This wheel turns a drone's rotor shaft at up to 9,200 rpm and passes on 7 mN m at full throttle. When the rotor is blocked, the motor draws 10 A for up to 0.1 s before it is cut off; at 0.59 mN m per ampere and a ratio of 4.1 that puts 24 mN m on the wheel. It is driven by a bevel pinion on a motor turning at 37,700 rpm. The pinion has 10 teeth of 20° pressure angle, module 0.45 at the large end, 2.6 mm long and shifted outward by 0.35 of a module. The two axes cross at 86.5°, 8.3 mm above the pod's underside. The 2.0 mm steel shaft is knurled and has a head whose upper face is at 2.3 mm; a bearing's inner ring, 2.9 mm across, begins at 5.0 mm. The room round the shaft is 20 mm across. Four are used per aircraft, 400,000 a year, with only a trace of grease.

The speeds fix the ratio at 37,700 / 9,200 = 4.1, so the wheel has 41 teeth. At module 0.45 that makes it 18.5 mm across, inside the 20 mm room. The teeth are shifted inward by the same 0.35 of a module to mate with the pinion.

At mid-face the radius is 8 mm, so the tooth force is 7 / 8 = 0.9 N. Over a 2.6 mm face at module 0.39, with a form factor of 0.3, the root sees about 3 MPa. With the rotor blocked the force is 24 / 8 = 3 N and the root sees about 10 MPa, where moist nylon yields at some 40 MPa. Moulded nylon carries that and runs quietly on a trace of grease.

Six spokes, 1.4 mm wide and 1.1 mm thick, join rim and hub and save mass.

The bore is 1.98 mm for a press on the knurl. The hub sits on the shaft's head and ends at 4.95 mm in a narrow collar 2.8 mm across, which can touch only the bearing's inner ring.

The part in CadQuery (millimetres):

```python
"""Rotor gear. A spoked bevel wheel whose cone has its apex on the motor's axis."""

import math
import cadquery as cq

APEX_Z = 8.3
SHAFT_ANGLE = 86.5
MODULE = 0.45
PINION_TEETH = 10
WHEEL_TEETH = 41
FACE = 2.6
ADDENDUM, DEDENDUM, SHIFT, BACKLASH = 0.85, 1.35, 0.35, 0.15  # the first three in modules
SHAFT_D = 2.0
SHAFT_Z = (2.3, 17.0)
WHEEL_BACK = 3.7
PRESS = 0.02
BALL_Z = (5.0, 11.7)


def tan(degrees):
    return math.tan(math.radians(degrees))


def polar(r, degrees):
    return r * math.cos(math.radians(degrees)), r * math.sin(math.radians(degrees))


PINION_R, WHEEL_R = MODULE * PINION_TEETH / 2, MODULE * WHEEL_TEETH / 2
PINION_CONE = math.degrees(math.atan2(polar(1, SHAFT_ANGLE)[1], WHEEL_TEETH / PINION_TEETH + polar(1, SHAFT_ANGLE)[0]))
CONE = PINION_R / math.sin(math.radians(PINION_CONE))


def on_cone(angle, height):
    """Along a bevel gear's axis from the apex, and out from it: a point at the heel, height above the pitch cone."""
    cos, sin = polar(1, angle)
    return CONE * cos - height * sin, CONE * sin + height * cos


def at(height, y, r):
    down, out = on_cone(SHAFT_ANGLE - PINION_CONE, height)
    return r, y * r / out, APEX_Z - down * r / out


thick, tip, root = MODULE * (math.pi / 2 - 2 * SHIFT * tan(20)) - BACKLASH * 2 / 3, MODULE * (ADDENDUM - SHIFT), -MODULE * (DEDENDUM + SHIFT)
toe, floor, bore = WHEEL_R * (1 - FACE / CONE), WHEEL_BACK, SHAFT_D / 2 - PRESS / 2
flank = [(root - 0.2, thick / 2 - root * tan(20)), (root, thick / 2 - root * tan(20)), (tip, thick / 2 - tip * tan(20))]
sections = [
    cq.Wire.makePolygon(
        [cq.Vector(*at(h, y, r)) for h, y in flank] + [cq.Vector(*at(h, -y, r)) for h, y in flank[::-1]],
        close=True,
    )
    for r in (toe, WHEEL_R)
]
tooth = cq.Solid.makeLoft(sections, True)
(inner, _, high), (outer, _, low) = at(root, 0, toe - 0.15), at(root, 0, WHEEL_R + 0.06)

wheel = (
    cq.Workplane("XZ")
    .polyline([(inner - 0.1, floor), (outer, floor), (outer, low), (inner, high)])
    .close()
    .polyline([
        (bore, SHAFT_Z[0]),
        (1.95, SHAFT_Z[0]),
        (2.05, floor),
        (2.0, BALL_Z[0] - 0.4),
        (1.45, BALL_Z[0] - 0.4),
        (1.4, BALL_Z[0] - 0.05),
        (bore, BALL_Z[0] - 0.05),
    ])
    .close()
    .revolve(360, (0, 0, 0), (0, 1, 0))
)
spokes = (
    cq.Workplane("XY", origin=(0, 0, floor))
    .polarArray((inner + 2.0) / 2, 0, 360, 6)
    .rect(inner - 1.1, 1.4)
    .extrude(1.1)
)
teeth = (
    cq.Workplane("XY")
    .polarArray(0, 0, 360, WHEEL_TEETH)
    .eachpoint(lambda loc: tooth.moved(loc), True)
)

result = wheel.union(spokes).union(teeth)
```
